- Forms the floor and both ends of a closed battery bay under a rover's deck; separate sheets close the sides and top.
- Datum: the rover's mid-plane (x), the bay's middle (y) and the floor's underside (z).
- The side sheets' inner faces are at x = 283 and 588. The bay is 500 mm long.
- The top sheet's underside is at z = 328 as far as x = 544, then steps down to 279 to pass a deck rail.
- Battery: 190 x 345 x 245 mm, 20 kg, centred at x = 413, y = -62. Two M6 rods, 197 mm apart across x, hold it down.
- Small units use M4 threads in the floor at y = 185, x = 311, 391, 405 and 515.
- A motor controller hangs on the end at y = 250, with M4 threads at x = 316 and 510, z = 135 and 235.
- Rough ground doubles the weights.
- No dust or water may enter. Four a year.

Every seam is a place for water, so floor and ends are one sheet with two bends. Only the joints to the neighbouring sheets remain, and these are welded all round. Aluminium 5052 bends and welds well and doesn't rust.

The sheet is 3 mm. The floor is carried at its long edges, 305 mm apart, and the battery puts 400 N on the middle 190 mm: 200 x (152.5 - 47.5) / 517 mm³ = 41 MPa. That thickness also holds pressed-in nuts firmly and welds without burning through.

Both ends are cut with the step, so they follow the top sheet's underside and its bend radii. The bends have a 4 mm inner radius.

Threads come from self-clinching nuts, pressed in from outside, so the tray only needs round holes: 5.4 mm for M4 and 8.75 mm for M6. The M4 nuts must be the closed-end kind, which lets no water in even where no screw is fitted. The M6 nuts are open, so the rods go in with a sealing thread-locker. All four M4 floor holes are in every tray, whichever units its bay gets. One laser program and one bending set-up then serve both sides of the rover.

The part in build123d (millimetres):

```python
"""Bay tray."""

import math
from build123d import *

CLINCH = {4: (7.9, 2, 5.4), 5: (8.7, 2, 6.4), 6: (11, 4, 8.75)}  # self-clinching nuts: body, height, hole
CELL = 40
DECK_W = 1180
STRINGER_X = 260
SHEET = 3
SHEET_R = 4
BOX_T = 2
BOX_R = 2
FOOT = 14
BAY_L = 500
BAY_FLOOR = 305
BAY_TOP = 635
BAY_MID = 413
HOOD_STEP, HOOD_LEDGE = 546, 586  # the hood steps down round the side rail
BATTERY_AT = (BAY_MID, -62)
HOLD_DOWN_PITCH = 197
INVERTER = (180, 130, 50)
INVERTER_AT = (BAY_MID, 490)
BAY_UNITS = {"Contactor": ((66, 55, 70), (351, 185)), "Main fuse": ((96, 40, 35), (460, 185)), "Converter": ((190, 80, 60), (BAY_MID, 185))}
BAY_IN, BAY_OUT = STRINGER_X + CELL / 2 + SHEET, DECK_W / 2
X, Y, Z = Vector(1, 0, 0), Vector(0, 1, 0), Vector(0, 0, 1)
UP, DOWN = (Align.CENTER, Align.CENTER, Align.MIN), (Align.CENTER, Align.CENTER, Align.MAX)
CUT = Mode.SUBTRACT


def sin(degrees):
    return math.sin(math.radians(degrees))


def cos(degrees):
    return math.cos(math.radians(degrees))


def circle_of(diameter, count, start=0.0):
    return [(diameter / 2 * cos(start + k * 360 / count), diameter / 2 * sin(start + k * 360 / count)) for k in range(count)]


def pose(origin, z=Z, x=None):
    z = Vector(z).normalized()
    x = Vector(x) if x is not None else (X if abs(z.X) < 0.9 else Y)
    return Location(Plane(origin=origin, x_dir=x - z * x.dot(z), z_dir=z))


def outline(points, radius=0.0):
    """A face through corners (x, y) or (x, y, radius)."""
    with BuildSketch() as face:
        area = sum(a[0] * b[1] - b[0] * a[1] for a, b in zip(points, [*points[1:], points[0]]))
        Polygon(*[p[:2] for p in (points if area > 0 else points[::-1])], align=None)
        for x, y, *own in points:
            if own[0] if own else radius:
                fillet(face.vertices().sort_by_distance((x, y, 0))[0], own[0] if own else radius)
    return face.sketch


def hole(d, depth):
    """Down from the current locations."""
    Cylinder(d / 2, depth, align=DOWN, mode=CUT)


def on_level(points, z, down=False):
    """Locations on the face at z, for holes that go down into it, or up from below."""
    return Locations(*[pose((x, y, z), -Z if down else Z) for x, y in points])


def fold(width, leg, t, r, angle=90):
    """A bend and the flat leg beyond it. It starts from a sheet's edge along x (sheet at y < 0, z from 0 to t) and rises."""
    with BuildPart() as folded:
        edge = Plane.XZ * Pos(0, t / 2) * Face.make_rect(width, t)
        revolve(edge, axis=Axis((0, 0, t + r), X), revolution_arc=angle)
        with Locations(beyond(t, r, angle)):
            Box(width, leg, t, align=(Align.CENTER, Align.MIN, Align.MIN))
    return folded.part


def beyond(t, r, angle=90, leg=0.0):
    """The frame of fold(), carried round its bend and along its leg."""
    return Pos(0, 0, t + r) * Rot(angle, 0, 0) * Pos(0, leg, -t - r)


def feet_of(size, at=(0, 0)):
    """Screw places of a bought unit with a flange at each end; wide ones have four."""
    rows = (-size[1] / 2 + 15, size[1] / 2 - 15) if size[1] > 100 else (0,)
    return [(at[0] + side * (size[0] + FOOT) / 2, at[1] + y) for side in (-1, 1) for y in rows]


BEND = SHEET + SHEET_R
HOLD_DOWN_RODS = [(BATTERY_AT[0] + x, BATTERY_AT[1]) for x, _ in circle_of(HOLD_DOWN_PITCH, 2)]
BAY_FEET = sorted({foot for unit in BAY_UNITS.values() for foot in feet_of(*unit)})  # one pattern serves both bays
HOOD_BEND, HOOD_WALL = BOX_T + BOX_R, BAY_OUT - BOX_T

middle, width = (BAY_IN + HOOD_WALL) / 2, HOOD_WALL - BAY_IN
step, ledge, top = HOOD_STEP - BOX_T, HOOD_LEDGE - BOX_T - BAY_FLOOR, BAY_TOP - BOX_T - BAY_FLOOR
wall = outline([(BAY_IN, BEND), (HOOD_WALL, BEND), (HOOD_WALL, ledge, BOX_R), (step, ledge, HOOD_BEND), (step, top, BOX_R), (BAY_IN, top)])
with BuildPart() as tray:
    with Locations((middle, 0, 0)):
        Box(width, BAY_L - 2 * BEND, SHEET, align=UP)
    for side in (-1, 1):
        with Locations(pose((middle, side * (BAY_L / 2 - BEND), 0), Z, X * side)):
            add(fold(width, SHEET, SHEET, SHEET_R))
        extrude(Plane.XZ.offset(side * BAY_L / 2) * wall, amount=SHEET, dir=Y * side)
    with Locations(*[pose((x, BAY_L / 2, z - BAY_FLOOR), Y) for x, z in feet_of(INVERTER, INVERTER_AT)]):
        hole(CLINCH[4][2], SHEET)
    with on_level(BAY_FEET, SHEET):
        hole(CLINCH[4][2], SHEET)
    with on_level(HOLD_DOWN_RODS, SHEET):
        hole(CLINCH[6][2], SHEET)

result = tray.part
```
